Two aluminium heat sinks are pulled together by M12 bolts, but they stand at different voltages: up to 554 V when the two supplies oppose each other. The bolt may touch the first sink, never the second. Design the piece that keeps it off.

Datum: the outer face of the second sink. Each sink's base is 15 mm thick with a 20 mm hole for the bolt, and the first sink's outer face is 55 mm away. A washer lies on that face. On the datum side the bolt screws into a steel yoke, 32 mm wide, which must stay at least 10 mm from the sink. The bolt pulls with 11 kN, and your piece carries that between yoke and sink.

Fins leave 32 mm on each side of the bolt's axis, and the sink ends 20 mm beyond it. Up to 95 °C. 7,200 a year.

It has to insulate and carry 11 kN at 95 °C, so a soft thermoplastic would creep. I turn it from phenolic laminate rod and drill it through, as a flanged sleeve.

The flange is 13 mm thick, which holds the yoke beyond the 10 mm asked. It is 36 mm across, so it stays 2 mm inside the end of the sink. On the ring round the 20 mm hole the pressure is 11,000 / 704 = 16 MPa. How far the laminate settles when hot is to be tested.

The sleeve is 19.7 mm outside and 12.5 mm inside, which leaves 3.6 mm of wall round the bolt. It is 53 mm long and passes through both sinks, which also lines them up. It ends 2 mm short of the first sink's outer face, so the washer there bears on the sink and the sleeve never props the clamp open.

The part in CadQuery (millimetres):

```python
"""Bush. It sleeves a tie bolt through both sinks, and holds the yoke off the second."""

import cadquery as cq

SINK_BASE = 15
PUCK_H = 26
SEAT = 0.5
SINK_X = PUCK_H / 2 - SEAT
BUSH_D = 20
BUSH_FLANGE = (36, 13)
BUSH_BORE, BUSH_L = 12.5, 2 * (SINK_X + SINK_BASE) - 2

bush = (
    cq.Workplane("XY")
    .circle(BUSH_FLANGE[0] / 2)
    .extrude(BUSH_FLANGE[1])
    .faces("<Z")
    .workplane()
    .circle((BUSH_D - 0.3) / 2)
    .extrude(BUSH_L)
    .faces(">Z")
    .workplane()
    .hole(BUSH_BORE)
)

result = bush
```
